Where the tether leaves a cable reel, it runs between two upright rollers that stop it wandering sideways. Each reel has two, so 600 a year.

- Each roller turns on a fixed stainless pin, 8 mm across. The two pins stand 58 mm apart.
- The tether is 7 mm thick, with a soft plastic jacket, and must pass freely but without wandering.
- Brackets above and below leave 48 mm of height.
- Other parts come as near as 26 mm to a pin's axis.

If the tether is pulled off square to one side at its full 220 N, a roller feels about 310 N. It runs wet and gritty, from -20 to 55 °C, and nobody will grease it.

With no grease and plenty of water, acetal is the natural choice. It slides on stainless steel dry or wet, and is kind to the tether's jacket. The roller is turned from rod, with no separate bush.

The diameter follows from the gap: 58 - 50 leaves 8 mm for the 7 mm tether. It also stays inside the 26 mm that the neighbours allow. So large a roller bends the tether gently when it is pulled round the side.

The length is 47 mm, which leaves 1 mm of end play in the brackets. The bore is 8.2 mm, loose enough for fine grit and for the cold: it widens as the plastic swells, and shrinks by only about 0.04 mm from 20 to -20 °C. At 310 N the pin presses with 310 / (8 x 47) = 0.8 MPa, a low load for acetal. The ends are rounded by 2 mm so that the tether can't catch on an edge.

The model, in OpenSCAD:

```openscad
// Upright roller.

$fn = 96;

bore_radius = 4.1;
radius = 25;
half_height = 23.5;
fillet = 2;

// Half section (radius, z), rounded at the two outer corners.
module half_profile() {
    hull() {
        translate([bore_radius, -half_height])
            square([radius - fillet - bore_radius, 2 * half_height]);
        for (side = [-1, 1])
            translate([radius - fillet, side * (half_height - fillet)])
                circle(r = fillet);
    }
}

module upright_roller() {
    rotate_extrude()
        half_profile();
}

upright_roller();
```
